This plate closes the top of a spraying multirotor's hub and carries its electronics and batteries. Measured from the hub's centre, eight arms lie every 45° from the x axis; each brings two M4 screws at 100 mm and two M3 bolts at 160 mm, all 16 mm either side of its line, and M3 spacers stand at 62 mm midway between arms. The electronics box passes leads through 36 × 12 mm openings, long along y, at (±33, −10), and breathes through 3 mm at (0, 55); two 1 kg packs, 62 mm wide, centred on x = ±100, are held by 20 mm straps at y = ±36, and their leads use 26 × 13 mm grommets, long along y, at (−146, 34) and (56, −47). Legs stand under the arms at 90°, 225° and 315°, counted anticlockwise from above, and a hard landing sends about 5 kN along the plate from one of these arms. It works in spray mist, and 60 are needed a year.

The load runs in the plane of the plate, so thin strong sheet suits it. I take 7075 at 1.52 mm. If only the 46 mm strip in line with an arm carried the 5 kN, less two 4.5 mm holes, the mean stress would be 5,000/(37 × 1.52) = 89 MPa. Nearer the centre, in line with the arms at 225° and 315°, a 15 mm wide opening for the box's leads crosses that strip at 45° and takes 15/sin 45° = 21 mm of it, so the mean stress there would be 5,000/(25 × 1.52) = 132 MPa. The edges of holes and openings may see nearly three times that, close to 400 MPa, or about four fifths of what the alloy bears in the T6 temper. The plate beside the strip takes a share, so the true stress is lower.

The outline has a flat about 43 mm long facing each arm, 170 mm from the centre, with straight edges between and 8 mm corner radii. Everything is a through cut, so one laser program makes the part, and black anodising protects it.

The box's lead openings are 3 mm larger each way than the box's own, to clear its grommets. The breather hole is 5 mm, so a small offset cannot cover the 3 mm one above. Strap slots are 21 × 4 mm, in line with each pack's sides.

CAD program (build123d, mm):

```python
"""Top plate."""

from build123d import *

ARMS = range(0, 360, 45)
BOLT_SPAN = 32
CLEAR_M3 = 3.4
CLEAR_M4 = 4.5
ROOT_R = 100
OUTER_CLAMP = 160
PLATE_R, PLATE_NOSE, PLATE_T, PLATE_CORNER = 170, 46, 1.52, 8
BAYS = [a + 22.5 for a in ARMS]
SPACER_R = 62
BOX_SLOT = (36, 12)
BOX_SLOT_AT = (33, -10)
BREATHER_D, BREATHER_AT = 3, (0, 55)  # the barometer's way to the air, through the box's floor into the shelter of the hub
PACK = (62, 160, 43)
PACK_AT = (100, 10)
STRAP_T = 1.2
STRAP_Y = 36
STRAP_SLOT = (21, 4)
LEAD_SLOT = (26, 13)
LEAD_SLOTS = [(-146, 34), (56, -47)]


def polar(radius, azimuth, z=0.0, aside=0.0):
    """A point at radius along an azimuth, and aside to the left of that line."""
    return Vector(radius, aside, z).rotate(Axis.Z, azimuth)


def flat(points):
    return [(p.X, p.Y) for p in points]


def grid(x_span, y_span, x=0.0, y=0.0):
    return [(x + i * x_span / 2, y + j * y_span / 2) for i in (-1, 1) for j in (-1, 1)]


def beside_arms(*radii):
    return flat(polar(r, a, aside=side * BOLT_SPAN / 2) for a in ARMS for r in radii for side in (-1, 1))


ROOT_SCREWS = beside_arms(ROOT_R)
OUTER_BOLTS = beside_arms(OUTER_CLAMP)
SPACERS = flat(polar(SPACER_R, a) for a in BAYS)
BOX_SLOTS = [(side * BOX_SLOT_AT[0], BOX_SLOT_AT[1]) for side in (-1, 1)]
STRAP_SLOTS = [p for side in (-1, 1) for p in grid(PACK[0] + STRAP_T, 2 * STRAP_Y, x=side * PACK_AT[0])]


def plate_outline():
    with BuildSketch() as outline:
        Polygon(*flat(polar(PLATE_R, a, aside=side * PLATE_NOSE / 2) for a in ARMS for side in (-1, 1)), align=None)
        fillet(outline.vertices(), PLATE_CORNER)
    return outline.sketch


with BuildPart() as plate:
    extrude(plate_outline(), PLATE_T)
    with Locations(*OUTER_BOLTS, *SPACERS):
        Hole(CLEAR_M3 / 2)
    with Locations(*ROOT_SCREWS):
        Hole(CLEAR_M4 / 2)
    with Locations(BREATHER_AT):
        Hole(BREATHER_D / 2 + 1)
    with BuildSketch():
        with Locations(*BOX_SLOTS):  # clear of the box's grommets
            SlotOverall(BOX_SLOT[0] + 3, BOX_SLOT[1] + 3, rotation=90)
        with Locations(*STRAP_SLOTS):
            SlotOverall(*STRAP_SLOT, rotation=90)
        with Locations(*LEAD_SLOTS):
            SlotOverall(*LEAD_SLOT, rotation=90)
    extrude(amount=PLATE_T, mode=Mode.SUBTRACT)

result = plate.part
```
